A folded solar panel of 4 kg is carried in one hand, like a slim briefcase, by a grip at the middle of its spine. The spine is soft cloth, 518 mm long and about 26 mm wide across the folded pack, doubled to two 0.5 mm layers over its middle 20 mm. The grip has to take a 120 N snatch, admit a hand 90 mm wide, stand no more than 60 mm off the spine in use and give way when the pack is pushed into a locker; it lives outdoors from -40 to +70 C, and 20,000 are needed a year.

A moulded grip would not give way in the locker, so I use heavy webbing, 25 mm wide to suit the spine and 1.5 mm thick.

It is cut to length and creased hot into a low bridge with inside bends of 6 mm. The grip is 130 mm long and stands 22 mm off the spine. About 182 mm of webbing spans 160 mm, so a 90 mm hand draws it out to about 30 mm, half the room allowed.

In that position each side pulls at a slant with about 92 N, or 92 / (25 x 1.5) = 2.5 MPa. The seams are the weaker link. Each end therefore has a tab of 40 mm, flat for about 36 mm, which leaves room for a box stitch through both cloths.

CAD program (OpenSCAD, mm):

```openscad
/* Handle, drawn upside down: z = 0 is the spine's outer face, and the grip stands off it toward -z. */

$fn = 96;

HANDLE_W = 25;
HANDLE_T = 1.5;
HANDLE_R = 6;
HANDLE_SPAN = 160;
HANDLE_GRIP = 130;
HANDLE_RISE = 22;
HANDLE_TAB = 40;  // a hand draws it out to 30
HANDLE_HALF = [
    [HANDLE_GRIP / 2, -HANDLE_RISE],
    [HANDLE_SPAN / 2, -HANDLE_T / 2],
    [HANDLE_SPAN / 2 + HANDLE_TAB, -HANDLE_T / 2]
];
HANDLE_PATH = concat(
    [for (i = [len(HANDLE_HALF) - 1 : -1 : 0]) [-HANDLE_HALF[i][0], HANDLE_HALF[i][1]]],
    HANDLE_HALF
);

path = HANDLE_PATH;
thickness = HANDLE_T;
width = HANDLE_W;
radius = HANDLE_R;

// The area above the centre line, its bends rounded, run out past both ends.
module centre() {
    r = radius + thickness / 2;
    first = path[0];
    last = path[len(path) - 1];
    over = HANDLE_TAB;
    top = 3 * HANDLE_RISE;

    offset(r = -r) offset(delta = r)
        offset(r = r) offset(delta = -r)
            polygon(concat(
                [[first[0] - over, top], [first[0] - over, first[1]]],
                path,
                [[last[0] + over, last[1]], [last[0] + over, top]]
            ));
}

// The bent strip, seen from the side.
module profile() {
    intersection() {
        difference() {
            offset(delta = thickness / 2) centre();
            offset(delta = -thickness / 2) centre();
        }
        square([HANDLE_SPAN + 2 * HANDLE_TAB, 4 * HANDLE_RISE], center = true);
    }
}

rotate([90, 0, 90])
    linear_extrude(height = width, center = true)
        profile();
```
